Drives the moving finger of a powered hook, and lets it go when a safety lever lifts the driving wheel. Measure along the shaft from the middle of the finger's gear.
- Finger's gear: module 1, 30 teeth, profile shift -0.3, 12.6 mm wide, 21 mm between centres. 600 N on the teeth at full grip, so 3.6 N m in the shaft.
- Bushes: 6 mm bore, 6 mm long, inner faces 6.5 mm either side.
- On one side, outside the case: a dog plate from 18.4 to 20.8 mm with a hexagonal bore, 5 mm across flats, which must turn with the shaft without play.
- Beyond it a wheel with a 5 mm bore turns freely and slides 2.1 mm outward, against a spring that bears at 30 mm on a 0.7 mm clip for a 4 mm groove.
- Plate, wheel, spring and clip go on from that end, after the case is closed.
- Greased inside, damp outside. 150 a year.

The order of assembly gives the shape: each step toward the outer end is no thicker than the one before. I turn it from 16MnCr5, hob the pinion into it, mill the hexagon, case-harden it and plate it with nickel against damp. The journals are ground.

Twelve teeth give 2.5:1 to the finger. A shift of +0.3 keeps such a small pinion from being undercut, and hardening lets the teeth stand 600 N again and again. They are 12.7 mm wide, which leaves 0.15 mm to each bush.

The journals are 5.96 mm for 6 mm bores. Next comes a short hexagon, 5.02 mm across flats, on which the dog plate is pressed by 0.02 mm. With 3.6 N m it sees about 150 MPa of shear. The tail is 4.94 mm, so the wheel turns and slides on it. A 4 mm groove at its end, 0.8 mm wide, holds the clip.

The model, in build123d:

```python
"""Hook shaft."""

import math
from build123d import *

PRESS, RUN = 0.02, 0.04                # interference of a press fit, play of a running fit
LEAD_IN = 0.3
BACKLASH = 0.04                        # off each gear's teeth


def polar(r, degrees, centre=(0, 0)):
    return centre[0] + r * math.cos(math.radians(degrees)), centre[1] + r * math.sin(math.radians(degrees))


FINGER_PINION = (1, 12, 0.3)
SECTOR_ROOM = 6.5
HOOK_HEX = 5
CLIP_Z = -30
DOG_PLATE_Z = (-20.8, -18.4)
HOOK_JOURNAL = (DOG_PLATE_Z[1], 12.5)
CUT = Mode.SUBTRACT
Z = Vector(0, 0, 1)
SIDES = (1, -1)


def outline(corners, plane=Plane.XY):
    """A sketch through corners (x, y) or (x, y, radius)."""
    area = sum(a[0] * b[1] - b[0] * a[1] for a, b in zip(corners, corners[1:] + corners[:1]))
    with BuildSketch() as sketch:
        Polygon(*[tuple(c[:2]) for c in corners[::1 if area > 0 else -1]], align=None)
        for x, y, radius in (c for c in corners if len(c) == 3):
            fillet(sketch.vertices().sort_by_distance((x, y, 0))[0], radius)
    return plane.location * sketch.sketch


def turned(profile, at=(0, 0, 0), mode=Mode.ADD):
    """Revolves (radius, z) corners about an upright axis."""
    revolve(Pos(at) * outline(profile, Plane.XZ), Axis(at, Z), mode=mode)


def hexagon(flats):
    return [polar(flats / math.sqrt(3), 60 * k) for k in range(6)]


def stepped(start, *steps, bore=0, edge=LEAD_IN):
    """The profile of a shaft or bush: steps of (diameter, up to z), with both ends chamfered."""
    corners, z = [], start
    for d, end in steps:
        corners += [(d / 2, z), (d / 2, end)]
        z = end
    (first, _), (last, _), r = corners[0], corners[-1], bore / 2
    inside = [(r + edge, z), (r, z - edge), (r, start + edge), (r + edge, start)] if bore else [(0, z), (0, start)]
    return [(first - edge, start), (first, start + edge), *corners[1:-1], (last, z - edge), (last - edge, z), *inside]


def tip_d(gear):
    module, count, shift = gear
    return module * (count + 2 + 2 * shift)


def cut_teeth(gear, low, high):
    """Cuts the gaps of 20 degree involute teeth, with a tooth on +x."""
    module, count, shift = gear
    angle, pitch_r = math.radians(20), module * count / 2
    base, root, tip = pitch_r * math.cos(angle), pitch_r + module * (shift - 1.25), tip_d(gear) / 2 + 0.05 * module
    thick = module * (math.pi / 2 + 2 * shift * math.tan(angle)) - BACKLASH

    def flank(r, side):
        roll = math.acos(min(base / r, 1))
        half_tooth = thick / (2 * pitch_r) + math.tan(angle) - angle - math.tan(roll) + roll
        return polar(r, 180 / count + side * (180 / count - math.degrees(half_tooth)))

    start = max(base, root)
    gap = [Edge.make_three_point_arc(*[flank(start + (tip - start) * f, side) for f in (0, 0.45, 1)]) for side in SIDES]
    gap += [Edge.make_line(flank(root, side), flank(start, side)) for side in SIDES if start > root]
    gap += [Edge.make_line(flank(root, 1), flank(root, -1)), Edge.make_line(flank(tip, 1), Vector(flank(tip, -1)).rotate(Axis.Z, 360 / count))]
    teeth = Wire([edge.rotate(Axis.Z, 360 * k / count) for k in range(count) for edge in gap])
    extrude(Pos(0, 0, low) * Face(Wire.make_circle(tip + 1), [teeth]), high - low, dir=Z, mode=CUT, clean=False)


def mill_hexagon(flats, low, high):
    """Six flats on a shaft."""
    extrude(outline([(-12, -12), (12, -12), (12, 12), (-12, 12)], Plane.XY.offset(low)) - outline(hexagon(flats), Plane.XY.offset(low)),
            high - low, dir=Z, mode=CUT)


def hook_shaft_blank():
    half, tail = SECTOR_ROOM - 0.15, HOOK_HEX - 0.06
    with BuildPart() as blank:
        turned(stepped(CLIP_Z - 1.7, (tail, CLIP_Z - 0.8), (4, CLIP_Z), (tail, DOG_PLATE_Z[0]), (5.7, HOOK_JOURNAL[0]), (6 - RUN, -half),
                       (tip_d(FINGER_PINION), half), (6 - RUN, HOOK_JOURNAL[1])))
    return blank.part


with BuildPart() as shaft:
    add(hook_shaft_blank())
    cut_teeth(FINGER_PINION, -SECTOR_ROOM, SECTOR_ROOM)
    mill_hexagon(HOOK_HEX + PRESS, *DOG_PLATE_Z)

result = shaft.part
```
